Job: a threaded outlet at the lowest point of a drone's 11 litre spray tank. The tank is rotationally moulded HDPE with a 3 mm wall, and 200 are built a year.

Datum is the flat underside of the tank's funnel, which has a 32 mm hole. From below, a hand-tightened nut with an M48 x 3 thread draws up a flanged spigot. The spigot's flange is 44 mm across. A locating rim, 24.6 mm across and 4 high, enters the outlet. A rubber gasket, 31 mm outside and 24.6 inside, seals between flange and outlet. The nut reaches 11.4 mm up over the outlet, and a gloved hand needs some room above it.

The nut is tightened with 3 N m, and a suction hose tugs at the spigot. The joint to the tank must stay tight against farm chemicals for years, with no seal of its own.

A joint with no seal means a weld, so the boss is HDPE like the tank. I turn it from bar: rotational moulding would not give a thread true enough for a hand-tight seal, and a round part can be spin-welded.

A 32 mm neck, 3 long, fills the hole through the wall. Above the thread, a 48 mm shoulder lies against the underside and gives about 1,000 mm² to weld, π/4 x (48² - 32²).

The boss stands 23 mm below the tank. The M48 x 3 thread runs over 11 mm, after a 2 mm lead-in. A 44 mm relief, 6 long, lets the threading tool run out and separates thread and weld. The nut ends 11.6 mm under the tank, which leaves room for fingers.

The 25 mm bore runs straight through. It takes the spigot's rim with 0.4 mm of play, and leaves a flat end face, wider than the gasket.

The model, in build123d:

```python
"""Outlet boss. Turned and spin-welded under the funnel. Its lower end is on z = 0, and the funnel's underside, the datum, on z = 23."""

from build123d import *

TANK_WALL = 3
SUMP_Z = -207
SUMP_M = 48
SUMP_MOUTH = 25
SUMP_SEAT = 32
FUNNEL_Z = -184


def outline(points, plane=Plane.XY, r=0):
    with BuildSketch(plane) as s:
        with BuildLine():
            Polyline(*points, close=True)
        make_face()
        if r:
            fillet(s.vertices(), r)
    return s.sketch


def turned(profile, axis=Axis.Z, mode=Mode.ADD):
    """Revolves a closed row of (diameter, station)."""
    if axis == Axis.X:
        revolve(outline([(s, d / 2) for d, s in profile]), axis, mode=mode)
    else:
        revolve(outline([(d / 2, s) for d, s in profile], Plane.XZ), axis, mode=mode)


SUMP_L = FUNNEL_Z - SUMP_Z
SUMP_OUTSIDE = [(SUMP_M - 4, 0), (SUMP_M, 2), (SUMP_M, 13), (SUMP_M - 4, 13), (SUMP_M - 4, 19), (SUMP_M, 19), (SUMP_M, SUMP_L), (SUMP_SEAT, SUMP_L),
                (SUMP_SEAT, SUMP_L + TANK_WALL - 0.5), (SUMP_SEAT - 1, SUMP_L + TANK_WALL)]

with BuildPart() as p:
    turned([*SUMP_OUTSIDE, (SUMP_MOUTH, SUMP_L + TANK_WALL), (SUMP_MOUTH, 0)])

result = p.part
```
